- Joins a tube-tipping arm to its pivot shaft and air cylinder; it swings 35°.
- Datum: pivot axis at mid-width, arm level; x toward the tube's outlet, y back, z up.
- Shaft: 8.005 mm, with a flat at mid-width for locking. Spacers on it leave 24 mm for the head.
- Arm: underside at z 34, from y -11 to 7; end at x 25. M4 screws come down through it at x -55, -21 and 13 and reach 8 mm further.
- Clamp post: its face lies at y 12; M4 screws at x 34, z 9 and 18 reach 8 mm in.
- Cylinder: a fork with a 6 mm slot takes a 6 mm pin at x 25, z -79.3. It pushes 100 N and pulls 86 N, roughly along x.
- Room: a table slot 26 wide surrounds it.
- 60 a year, indoors.

This piece turns the cylinder's stroke into the arm's tilt, so its two holes matter most. It is 6061, milled from both sides. The 8.02 shaft hole and the 5.98 pin hole are reamed in one set-up, so they come out parallel and the fork does not bind.

The body is 24 mm wide to fill the space between the spacers. Round the pin it thins to a 5.8 mm tongue, which leaves 0.1 mm on each side in the fork's slot.

The push makes 100 N x 79.3 mm = 7.9 N m about the pivot. Where the tongue starts, 30 mm above the pin, it is about 20.8 mm wide: 3,000 N mm on 418 mm³ is 7 MPa.

A 16 mm deep bar runs out under the arm to reach the farthest screw. The thread's core hole is 12.5 mm deep and stays blind. A short nose toward the outlet takes the clamp post, and an M5 thread from the left reaches the shaft's flat.

The model, in CadQuery:

```python
"""Tilt head. The origin lies 25 mm toward the tube's outlet from the pivot axis and 30 mm above it."""

import math
import cadquery as cq

PITCH = {4: 0.7}  # ISO 261 coarse
DOWEL_GRIP = 0.02
TUBE_Z = 22
TILT = 35
TILT_PIVOT = (-25, 0, -30)
TILT_STROKE = 50
ARM_Z = 4
CRANK_PIN = (
    TILT_PIVOT[0] + TILT_STROKE / 2,
    0,
    TILT_PIVOT[2] - TILT_STROKE / 2 / math.tan(math.radians(TILT / 2)),
)
HEAD_Y = 12
TILT_HEAD_BORE = 8.02
TILT_PIN = 6


def tap(body, plane, seats, d, length):
    """Tapped holes for screws: blind, with the core drilled deeper. The plane lies under the screws' heads and faces into the part."""
    run_out = math.ceil(3 * PITCH[d])
    depth = length + run_out / 2
    core = round(d - PITCH[d], 1)
    threads = cq.Workplane(plane).pushPoints(seats).circle(d / 2).extrude(depth)
    cores = cq.Workplane(plane).pushPoints(seats).circle(core / 2).extrude(depth + run_out)
    return body.cut(threads).cut(cores)


x, _, z = CRANK_PIN

# a corner's third number is its radius
corners = [
    (-90, ARM_Z), (-90, -12), (-42, -12, 6), (-40, -40),
    (x - 20, z + 36, 10), (x - 5, z - 10, 6), (x + 10, z - 5, 6),
    (-8, -27, 6), (16, -27), (16, -6), (0, -6, 4), (0, ARM_Z),
]
head = cq.Workplane("XZ").polyline([c[:2] for c in corners]).close().extrude(HEAD_Y, both=True)
for u, v, r in [c for c in corners if len(c) == 3]:
    head = head.edges(cq.selectors.NearestToPointSelector((u, 0, v))).fillet(r)

for y in (-HEAD_Y, 2.9):
    head = head.cut(
        cq.Workplane("XY")
        .box(70, HEAD_Y - 2.9, 45, centered=False)
        .translate((-50, y, z - 15))
    )

for (px, _, pz), d in ((TILT_PIVOT, TILT_HEAD_BORE), (CRANK_PIN, TILT_PIN - DOWEL_GRIP)):
    head = head.cut(cq.Workplane("XZ").center(px, pz).circle(d / 2).extrude(HEAD_Y, both=True))
head = head.cut(cq.Workplane("YZ", origin=TILT_PIVOT).circle(5 / 2).extrude(-20))

# tilt arm screws, from above
head = tap(
    head,
    cq.Plane(origin=(0, 0, TUBE_Z - 6), xDir=(1, 0, 0), normal=(0, 0, -1)),
    [(-80, 0), (-46, 0), (-12, 0)], 4, 20,
)
# clamp post screws, from the back
head = tap(
    head,
    cq.Plane(origin=(0, HEAD_Y + 8, 0), xDir=(1, 0, 0), normal=(0, -1, 0)),
    [(9, -12), (9, -21)], 4, 16,
)

result = head
```
